On a tracked picking robot, each track is tensioned by sliding its front idler along the outside of a 3 mm steel hull wall; this part backs the wall from inside and takes the clamping bolts. Measured from the idler axle's middle position, with x rearward and z up, two M10 bolts come through the wall at x −24, z ±42 and reach 13 mm past its inner face, where no spanner can follow. A 3 mm cross web, lying flat at z 0, meets the part from x −56 to 40; the track may pull the axle rearward with 2 kN, 85 mm outside the wall. The wall is flat from 65 mm below the axle to 90 above, the hull is damp inside, and 200 are needed a year.

Nobody can hold a nut inside the hull, so the part itself must carry the threads. I cut it from 10 mm S235 plate, which gives each M10 bolt one diameter of thread and leaves 3 mm of the bolt showing. S235 also welds readily to the wall and the web.

The pull of 2 kN at 85 mm twists the wall by 170 N m in plan. The plate hands this to the web, so it runs the web's full 96 mm and gives the weld its whole length. Away from the bolts only a strip 20 high is needed there. Around the bolts the plate rises to 108, which leaves 12 mm from each bolt's centre to the upper or lower edge.

The plate is flat and its threads go right through, so one piece serves both sides of the hull. It is laser-cut, then drilled and tapped through, and coated after welding.

CAD program (CadQuery, mm):

```python
"""Idler doubler, drawn lying flat: x runs rearward from the axle's middle position, y is the brief's z (up), and z runs through the thickness."""

import cadquery as cq

SLIDER_BOLT_X = -24
SLIDER_BOLT_Z = 42
SLIDER_BOLTS = [(SLIDER_BOLT_X, s * SLIDER_BOLT_Z) for s in (-1, 1)]
DOUBLER_T, DOUBLER_FRONT, DOUBLER_REAR = 10, -56, 40  # behind the sliders

upper = [(DOUBLER_REAR, 10), (8, 10), *[(SLIDER_BOLT_X + a * 12, SLIDER_BOLT_Z + 12) for a in (1, -1)], (DOUBLER_FRONT, 10)]
doubler = (
    cq.Workplane("XY")
    .polyline([*upper, *[(x, -z) for x, z in upper[::-1]]])
    .close()
    .extrude(DOUBLER_T)
    .cut(cq.Workplane("XY").pushPoints(SLIDER_BOLTS).circle(10 / 2).extrude(DOUBLER_T))
)

result = doubler
```
